- Connects a detector's steel back plate to the arm that carries it from the side.
- Datum: the back plate's rear face (depth 0) and the detector's middle.
- Back plate: 8 mm, M8 screws from the front at 188 and 230 mm to the side, heights −60, 10 and 80.
- Arm flange: its face is 262 mm to the side, outside the cover. Holes for M8 at depths 12 and 38, heights ±64; 8 mm dowels at depth 25, heights ±44.
- Cables for the detector arrive through a hose with an M32 × 1.5 fitting, above the flange, whose top is at height 78.
- Load at the detector's middle: 500 N backward and 49 kg. The arm can turn the detector face up, and its weight then acts backward too.
- The detector must return to its place after service.
- Needed: 200 a year.

The two screw patterns lie at right angles, on the back and on the side, so a solid block joins them with threads from both faces. Six M8 holes go 24 mm deep from the front and four go 21 mm deep from the side.

The flange's screws span only 26 mm in depth. With the detector face up, its weight adds to the leaning: (500 + 49 × 9.81) × 0.262 = 257 N m, which the far pair of screws takes against the block's edge, at 257 / 0.038 / 2 = 3.4 kN each. A tightened M8 screw of class 8.8 clamps with about 16 kN, so the joint stays shut. A thickness of 50 mm sets that edge 12 mm beyond the nearer pair.

Dowels sit tight in 7.97 mm reamed holes and bring the detector back to its place. The block runs up to height 143 to hold the M32 thread, which is cut 16 mm deep; a 30.5 mm hole leads the cables on.

6061 keeps the solid block light. It is milled from flat bar in two set-ups.

The model, in build123d:

```python
"""Neck block. x runs forward from the detector's face, so the back plate's rear face (depth 0) is at x = -88; y runs to the side and z up, from the detector's middle."""

import math
from functools import cache
from build123d import *

FACE_X = -480
TILT_X = -585
CUFF_THREAD = 32
CHASSIS_X, CHASSIS_T = -80, 8
CHASSIS_BACK = CHASSIS_X - CHASSIS_T
NECK_Y, NECK_W, NECK_Z, NECK_HOSE = (175, 262), 50, (-80, 143), 112
NECK_X, NECK_MIDDLE = TILT_X - FACE_X, CHASSIS_BACK - NECK_W / 2
AXES = {"x": Vector(1, 0, 0), "y": Vector(0, 1, 0), "z": Vector(0, 0, 1)}
CUT = Mode.SUBTRACT


def plane(axis, at):
    """The sketch plane square to an axis: "x" has (y, z), "y" has (x, z), "z" has (x, y)."""
    return {"x": Plane.YZ.offset(at), "y": Plane.XZ.offset(-at), "z": Plane.XY.offset(at)}[axis]


def grid(us, vs):
    return [(u, v) for u in us for v in vs]


def both(size, about=0):
    return (about - size, about + size)


def outline(points):
    """A polygon; a third number rounds that corner."""
    corners, spots = [Vector(p[0], p[1]) for p in points], []
    for k, corner in enumerate(corners):
        r = points[k][2] if len(points[k]) > 2 else 0
        back, on = ((corners[n % len(corners)] - corner).normalized() for n in (k - 1, k + 1))
        half = math.acos(max(-1, back.dot(on))) / 2
        arc = r and [corner + back * (r / math.tan(half)), corner + (back + on).normalized() * (r / math.sin(half) - r), corner + on * (r / math.tan(half))]
        spots.append(arc or [corner])
    edges = []
    for spot, after in zip(spots, spots[1:] + spots[:1]):
        edges += [Edge.make_three_point_arc(*spot)] if len(spot) == 3 else []
        edges += [Edge.make_line(spot[-1], after[0])] if (after[0] - spot[-1]).length > 1e-6 else []
    return Face(Wire(edges))


def oblong(us, vs, r=0):
    return outline([(us[0], vs[0], r), (us[1], vs[0], r), (us[1], vs[1], r), (us[0], vs[1], r)])


def pad(sketch, axis, a, b, mode=Mode.ADD):
    extrude(plane(axis, a) * sketch, amount=b - a, dir=AXES[axis], mode=mode)


def rods(axis, points, d, a, b, mode=Mode.ADD):
    with Locations(*[plane(axis, (a + b) / 2).location * Pos(*p) for p in points]):
        Cylinder(d / 2, abs(b - a), mode=mode)


def holes(axis, points, d, a, b):
    rods(axis, points, d, a, b, CUT)


NECK_HOLES = grid((188, 230), (-60, 10, 80))
STEM_HOLES, STEM_DOWELS = grid(both(13, NECK_MIDDLE - NECK_X), both(64)), grid((NECK_MIDDLE - NECK_X,), both(44))


def about(middle, points):
    return [(middle[0] + u, middle[1] + v) for u, v in points]


@cache
def make_neck_block():
    y0, y1 = NECK_Y
    with BuildPart() as part:
        pad(oblong((CHASSIS_BACK - NECK_W, CHASSIS_BACK), NECK_Z, 5), "y", y0, y1)
        holes("x", NECK_HOLES, 8, CHASSIS_BACK - 24, CHASSIS_BACK)
        holes("y", about((NECK_X, 0), STEM_HOLES), 8, y1 - 21, y1)
        holes("y", about((NECK_X, 0), STEM_DOWELS), 7.97, y1 - 12, y1)
        holes("y", [(NECK_MIDDLE, NECK_HOSE)], CUFF_THREAD, y1 - 16, y1)
        holes("y", [(NECK_MIDDLE, NECK_HOSE)], CUFF_THREAD - 1.5, y0, y1)
    return part.part


result = make_neck_block()
```
